The camera head of an indoor robot is tilted through a steel worm and this wheel, at 50 to 1. The worm has one right-handed start, module 1 and a 14 mm reference diameter, and its axis lies 32 mm from the wheel's; the wheel turns on a 12 mm seat and is gripped, over a width of 10 mm, between the 25 mm friction faces of a hub that slips at 6 N m when someone leans on the head. The drive runs in grease with about 2.2 N m at the wheel, swings through 60° at 30° a second, and is built 120 times a year.

The worm and the ratio fix module 1 and 50 teeth, so the pitch diameter is 50 mm and (50 + 14)/2 gives the 32 mm centre distance.

Sliding contact with a steel worm calls for phosphor bronze. I turn the blank and hob the teeth, which suits 120 a year and needs only a standard cutter.

The teeth are straight across the rim and slanted 4.1° to match the worm's lead. They aren't hollowed round the worm, so the wheel's sideways position isn't critical, at the price of a smaller contact. At 6 N m the tooth force is 6,000/25 = 240 N, or about 60 MPa at the root if it spread over the full 10 mm; the real contact is narrower.

A 60° swing uses about eight teeth, but the rim is complete because the hub can slip to any position. The bore is 12.04 mm with 0.3 mm chamfers, so the wheel slips freely on its seat. Backlash is 0.2 mm.

The model, in CadQuery:

```python
"""Worm wheel. Clamped between the slip hub's linings, so that a hand on the head turns it past the worm and breaks nothing."""

import math
import cadquery as cq

SIDES = (-1, 1)
GLUE = 0.1  # an edge whose radius is this close to the bore's gets the chamfer
MODULE, WHEEL_TEETH, WORM_D, BACKLASH = 1, 50, 14, 0.2  # 50 to 1; the lead angle of 4 degrees locks itself
LEAD_ANGLE = math.degrees(math.atan(MODULE / WORM_D))
WHEEL_FACE = 10
SLIP_SEAT = 12
SEAT_LEAD_IN = 0.3


def cos(degrees):
    return math.cos(math.radians(degrees))


def tan(degrees):
    return math.tan(math.radians(degrees))


def wheel_teeth():
    """Involute teeth, 20 degrees, the first on +x."""
    pitch = MODULE * WHEEL_TEETH / 2
    base, radii = pitch * cos(20), [pitch - 1.25 * MODULE, pitch - 0.2 * MODULE, pitch + MODULE]
    involute = lambda r: math.sqrt(r * r - base * base) / base - math.acos(base / r)
    halves = [(math.pi * MODULE / 2 - BACKLASH) / (2 * pitch) + involute(pitch) - involute(r) for r in radii]
    flank = lambda k, s: [(r * math.cos(2 * math.pi * k / WHEEL_TEETH + s * a), r * math.sin(2 * math.pi * k / WHEEL_TEETH + s * a)) for r, a in zip(radii, halves)]
    outline = cq.Workplane("XY").moveTo(*flank(0, -1)[0])
    for k in range(WHEEL_TEETH):
        up, down = flank(k, -1), flank(k, 1)[::-1]
        if k > 0:
            outline = outline.lineTo(*up[0])
        outline = outline.threePointArc(up[1], up[2]).lineTo(*down[0]).threePointArc(down[1], down[2])
    return outline.close().val()


WHEEL_BORE = SLIP_SEAT + 0.04

twist = math.degrees(WHEEL_FACE * tan(LEAD_ANGLE) / (MODULE * WHEEL_TEETH / 2))
teeth = wheel_teeth()
ends = [teeth.moved(cq.Location((0, 0, s * WHEEL_FACE / 2), (0, 0, 1), s * twist / 2)) for s in SIDES]

result = (
    cq.Workplane(obj=cq.Solid.makeLoft(ends, True))
    .cut(cq.Workplane("XY").circle(WHEEL_BORE / 2).extrude(WHEEL_FACE, both=True))
    .edges("%CIRCLE")
    .filter(lambda e: abs(e.radius() - WHEEL_BORE / 2) < GLUE)
    .chamfer(SEAT_LEAD_IN)
)
```
